On top of a servo motor's round aluminium housing, 89.5 mm in radius, this part carries the power receptacle, keeps water out to IP67 and connects the receptacle's shell to earth through bare metal. From its own centre, the receptacle above has a 41 mm square flange with four holes 31.75 mm apart and solder cups that reach 11.8 mm below it; in the housing, three leads of 2.6 mm enter a 16 mm hole 9 mm to the rear and 2 mm aside, and an earth terminal 8 mm wide sits 13 mm to the front and 5 mm to the other side. Both joints have 1 mm rubber gaskets that want 20 % squeeze; 10,000 a year.

It is a hollow tower with a curved foot, which suits A380 die casting with the parting on the saddle. The walls of the gasket's recess in the saddle are only 0.8 mm high, but upright they would drag on the die, so they have 5° of draft, like the pads on top. That narrows the recess by 0.07 mm a side from the crown to its ceiling, and the gasket, cut 0.3 mm smaller all round, still has 0.23 mm there. It tapers from 45 to 42 mm square and stands 25.5 mm above the housing's crown, so the leads have about 14 mm below the cups to bend.

The gaskets' squeeze does not depend on the screws. A rim 0.85 to 1.05 mm wide and four pads bear metal on metal round a recess 0.8 mm deep, and four pads on top are 0.8 mm high. The same bare faces carry the earth.

Four M3 screws hold it from inside, 12 by 28 mm apart. They leave a 20 mm wide window between them that reaches both the leads' hole and the earth terminal. Their spot faces are machined bare for toothed washers. The corner bosses take the receptacle's M3 threads, 8 mm deep, and are cored from below to avoid thick metal.

The part in build123d (millimetres):

```python
"""Pedestal."""

import math
from build123d import *

BARREL_R = 89.5
DRAFT = 1.5
CORE_DRAFT = 2.5
CLEAR_M3 = 3.4
FILLET = 1.5
PEDESTAL_FOOT = 45
PEDESTAL_TOP = 42
PEDESTAL_HEIGHT = 25.5
PEDESTAL_R = 4.5
PEDESTAL_EDGE_R = 0.5
PEDESTAL_ROOM, PEDESTAL_FLOOR, PEDESTAL_WINDOW, PEDESTAL_BOSS_R = 37, 2.5, 20, 4
PEDESTAL_SCREWS, PEDESTAL_THREAD = (12, 28), 8  # pitch along and across; depth of the receptacle's threads
PEDESTAL_CORES, PEDESTAL_CORE_D, PEDESTAL_CORE_TOP = 33.6, 5.6, 12.5  # the corner bosses are cored from below
GASKET_T, GASKET_GAP = 1, 0.8  # free and squeezed
SADDLE_RIM = 1.2
SADDLE_PAD_D = 6
TOP_PAD_D = 5
PEDESTAL_SEAT_D, PEDESTAL_SEAT_Z = 6.5, 1.8  # bare spot faces for the toothed washers
POWER = dict(flange=41, thick=3.2, corner=4.5, holes=31.75, thread=34.9, pitch=1.41, height=22.2, nose=2, bore=29.5, tail=31.8, tail_length=6,
             insert=27, face=5, pin=3.6, tip=20, cup=11.8, wire=2.6)
ON_Z = (Align.CENTER, Align.CENTER, Align.MIN)


def tan(degrees):
    return math.tan(math.radians(degrees))


def grid(along, across):
    return [(i * along / 2, j * across / 2) for i, j in ((-1, -1), (-1, 1), (1, 1), (1, -1))]


def section(*points):
    """A half section (r, z) to revolve; a third number rounds that corner."""
    with BuildSketch(Plane.XZ) as half:
        Polygon(*[p[:2] for p in points], align=None)
        for r, z, radius in [p for p in points if len(p) == 3]:
            fillet(half.vertices().sort_by_distance((r, z, 0))[0], radius)
    return half.sketch


def bossed_room(plane, side, holes, boss_r, root_r):
    """The room inside a square tower that has a screw boss in each corner."""
    reach = holes / 2 - boss_r
    with BuildSketch(plane) as room:
        Rectangle(side, side)
        with GridLocations(2 * reach + side, 2 * reach + side, 2, 2):
            RectangleRounded(side, side, boss_r, mode=Mode.SUBTRACT)
        fillet([v for v in room.vertices() if max(abs(v.X), abs(v.Y)) > side / 2 - 0.01], root_r)
    return room.sketch


def blind_thread(d, pitch, thread, drill, z=0, way=-1):
    """The half section of a tapped hole from the face z: the thread, the tap drill beyond it, and its point."""
    core = round(d - pitch, 1) / 2
    return [(r, z + way * deep) for r, deep in ((0, 0), (d / 2, 0), (d / 2, thread), (core, thread), (core, drill), (0, drill + core / tan(59)))]


SADDLE = Location((0, 0, -BARREL_R), (0, 90, 0))  # the barrel's axis, as the pedestal sees it
SADDLE_DROP = 3
POWER_HOLES = grid(POWER["holes"], POWER["holes"])


def saddle_sketch(play=0):
    """The gasket's room under the pedestal: inside the rim, and round the screws' pads"""
    side = PEDESTAL_FOOT - 2 * (SADDLE_RIM + play)
    with BuildSketch(Plane.XY.offset(-SADDLE_DROP - GASKET_T)) as room:
        RectangleRounded(side, side, PEDESTAL_R - play)
        with Locations(*grid(*PEDESTAL_SCREWS)):
            Circle(SADDLE_PAD_D / 2 + play, mode=Mode.SUBTRACT)
    return room.sketch


def pedestal_body():
    """The pedestal as the die forms it: its x lies along the motor and its z upward."""
    taper = math.degrees(math.atan((PEDESTAL_FOOT - PEDESTAL_TOP) / 2 / (PEDESTAL_HEIGHT + SADDLE_DROP)))
    with BuildPart() as recess:
        # drafted like the pads on top, and true to size at the crown's height, so that the gasket keeps its room
        extrude(saddle_sketch(-(SADDLE_DROP + GASKET_T) * tan(2 * CORE_DRAFT)), amount=2 * SADDLE_DROP, taper=2 * CORE_DRAFT)
        with Locations(SADDLE):
            Cylinder(BARREL_R + GASKET_GAP, 2 * PEDESTAL_FOOT, mode=Mode.INTERSECT)
    with BuildPart() as pedestal:
        with BuildSketch(Plane.XY.offset(-SADDLE_DROP)):
            RectangleRounded(PEDESTAL_FOOT, PEDESTAL_FOOT, PEDESTAL_R + (PEDESTAL_FOOT - PEDESTAL_TOP) / 2)
        extrude(amount=PEDESTAL_HEIGHT + SADDLE_DROP, taper=taper)
        fillet(pedestal.faces().sort_by(Axis.Z)[-1].edges(), PEDESTAL_EDGE_R)
        room = bossed_room(Plane.XY.offset(PEDESTAL_HEIGHT), PEDESTAL_ROOM, POWER["holes"], PEDESTAL_BOSS_R, FILLET)
        extrude(room, amount=PEDESTAL_HEIGHT - PEDESTAL_FLOOR, dir=(0, 0, -1), taper=DRAFT, mode=Mode.SUBTRACT)
        with BuildSketch(Plane.XY.offset(PEDESTAL_FLOOR)):  # the window for the leads and the earth terminal
            RectangleRounded(PEDESTAL_ROOM - 2 * (PEDESTAL_HEIGHT - PEDESTAL_FLOOR) * tan(DRAFT), PEDESTAL_WINDOW, FILLET)
        extrude(amount=PEDESTAL_FLOOR + SADDLE_DROP, dir=(0, 0, -1), taper=DRAFT, mode=Mode.SUBTRACT)
        with BuildSketch(Plane.XY.offset(-SADDLE_DROP)):
            with GridLocations(PEDESTAL_CORES, PEDESTAL_CORES, 2, 2):
                Circle(PEDESTAL_CORE_D / 2)
        extrude(amount=PEDESTAL_CORE_TOP + SADDLE_DROP, taper=CORE_DRAFT, mode=Mode.SUBTRACT)
        with Locations(*[(*p, PEDESTAL_HEIGHT) for p in POWER_HOLES]):  # pads for the receptacle's flange
            Cone(TOP_PAD_D / 2, TOP_PAD_D / 2 - GASKET_GAP * tan(2 * CORE_DRAFT), GASKET_GAP, align=ON_Z)
        add(recess.part, mode=Mode.SUBTRACT)
        with Locations(SADDLE):
            Cylinder(BARREL_R, 2 * PEDESTAL_FOOT, mode=Mode.SUBTRACT)
    return pedestal.part


with BuildPart() as pedestal:
    add(pedestal_body())
    with Locations(*[(*p, PEDESTAL_FLOOR) for p in grid(*PEDESTAL_SCREWS)]):
        CounterBoreHole(CLEAR_M3 / 2, PEDESTAL_SEAT_D / 2, PEDESTAL_FLOOR - PEDESTAL_SEAT_Z, PEDESTAL_FLOOR + SADDLE_DROP)
    for x, y in POWER_HOLES:
        revolve(Pos(x, y) * section(*blind_thread(3, 0.5, PEDESTAL_THREAD, PEDESTAL_THREAD + 2, PEDESTAL_HEIGHT + GASKET_GAP)), Axis((x, y, 0), (0, 0, 1)), mode=Mode.SUBTRACT)

result = pedestal.part
```
